Fifteen tapered rollers stand every 24° around a bearing's inner ring, and this part spaces them and keeps them from falling outward when the bearing is off its shaft. Heights run from the ring's back face: the roller axes slope 9.6° and meet at 252.3 mm, and each roller tapers from 13.85 mm diameter at 248 mm from that apex to 12.43 mm at 222.5 mm; the ring has a 77 mm rib up to 7.1 mm and a 65.2 mm rib from 32.4 to 35.9 mm, a 68 mm washer sits on its front at 37 mm, and the outer raceway is a cone of 11.2° a side with the same apex. It carries no bearing load, turns about the ring at up to 2,040 rpm in grease at -30 to 120 °C, must hold roller lift well below 1.5 mm yet let the smaller rib in past the rollers at assembly, and is needed 20,000 times a year.

Since no bearing load passes through it, soft DC01 sheet is enough, and it can be bent closed after the ring is in. I draw a 2.5 mm disc to a cone and cut the windows afterwards.

The wall runs parallel to the roller axes, 1.2 to 3.7 mm outside them, about 2.4 mm inside the outer raceway at the closest. Both end rings stay well clear of the inner ring's ribs, and the plain front rim passes around the washer.

Each window is 0.9 mm narrower than its roller up to 20 mm from the large end. The bridges' edges are bevelled at 20° with 0.1 mm of play, so a roller lifts 0.1/sin 20° = 0.3 mm and doesn't wedge. Toward the small end the window flares to 0.2 mm wider than the roller, which leaves its small end room to tip outward as the rib passes. The flare alone isn't enough: the rib lifts the small ends 1.5 mm, and the cage is drawn closed, where 0.3 mm of lift at 20 mm from the large end gives only about 0.4 mm at the small one. So the bridges must first be bowed outward, by at least 1 mm at 20 mm from the large end, and pressed straight to the drawn shape once the ring is in. Windows are 26.2 mm long for 25.5 mm rollers, leaving 0.7 mm of end play.

CAD program (CadQuery, mm):

```python
"""Cage."""

from math import cos, radians, tan
import cadquery as cq

APEX_Z = 252.3
REACH = 248  # from the apex to a roller's large end
CUP_ANGLE = 11.2
ROLLER_TAPER = 1.6  # a side
RACE_ANGLE = CUP_ANGLE - 2 * ROLLER_TAPER
AXIS_ANGLE = RACE_ANGLE + ROLLER_TAPER
ROLLERS = 15
PITCH = 360 / ROLLERS
FIRST_ROLLER = -92.5
ROLLER_D = 2 * REACH * tan(radians(ROLLER_TAPER))  # at the large end
ROLLER_LENGTH = 25.5
SHEET = 2.5
CAGE_R = 40.1  # outside, at the small end; the wall runs parallel to the rollers' axes
CAGE_BOTTOM, CAGE_TOP, RIM_RADIUS = 3, 37.4, 0.8
SIDE_PLAY = 0.1  # between a roller and each bridge
TOP_PLAY, BOTTOM_PLAY = 0.2, 0.5  # at the rollers' ends; the cage hangs toward the large ones
TOP_CORNER, BOTTOM_CORNER = 1, 0.5  # of a window
WINDOW_GRIP = 0.45  # a side, by which a window is narrower than its roller
GRIP_LENGTH = 20
WING_ANGLE = 20  # the bridges' edges are coined to a bevel for the rollers, too steep to wedge them
WINDOW_ENDS = (-BOTTOM_PLAY, ROLLER_LENGTH + TOP_PLAY)  # along the roller


def roller_r(z):
    """Radius of a roller at z from its large end."""
    return ROLLER_D / 2 - z * tan(radians(ROLLER_TAPER))


def seat(k):
    """Place of roller k: origin in its large end, z toward the apex, x outward."""
    return (
        cq.Location((0, 0, 0), (0, 0, 1), FIRST_ROLLER + k * PITCH)
        * cq.Location((0, 0, APEX_Z), (0, 1, 0), -AXIS_ANGLE)
        * cq.Location((0, 0, -REACH))
    )


def cage_r(z):
    return CAGE_R + (CAGE_TOP - z) * tan(radians(AXIS_ANGLE))


bottom, top = WINDOW_ENDS
edge = [(roller_r(z) - WINDOW_GRIP, z) for z in (bottom, GRIP_LENGTH)] + [(roller_r(top) + SIDE_PLAY, top)]
window = (
    cq.Workplane("YZ")
    .polyline(edge + [(-y, z) for y, z in reversed(edge)])
    .close()
    .extrude(ROLLER_D / 2, both=True)
    .edges("|X and <Z")
    .fillet(BOTTOM_CORNER)
    .edges("|X and >Z")
    .fillet(TOP_CORNER)
)
wing = (
    cq.Workplane("YZ")
    .polyline([(roller_r(z) + SIDE_PLAY, z) for z in WINDOW_ENDS] + [(0, top), (0, bottom)])
    .close()
    .extrude(ROLLER_D / 2, both=True)
    .edges("|X")
    .fillet(BOTTOM_CORNER)
)
pocket = window  # placed like a roller
for turn in (-WING_ANGLE, 180 + WING_ANGLE):
    pocket = pocket.union(wing.rotate((0, 0, 0), (0, 0, 1), turn))

wall = SHEET / cos(radians(AXIS_ANGLE))
outside = [(cage_r(z), z) for z in (CAGE_BOTTOM, CAGE_TOP)]
cage = (
    cq.Workplane("XZ")
    .polyline(outside + [(r - wall, z) for r, z in reversed(outside)])
    .close()
    .revolve(360, (0, 0), (0, 1))
    .faces(">Z")
    .edges(cq.selectors.RadiusNthSelector(-1))
    .fillet(RIM_RADIUS)
)
for k in range(ROLLERS):
    cage = cage.cut(cq.Workplane(obj=pocket.val().moved(seat(k))))

result = cage
```
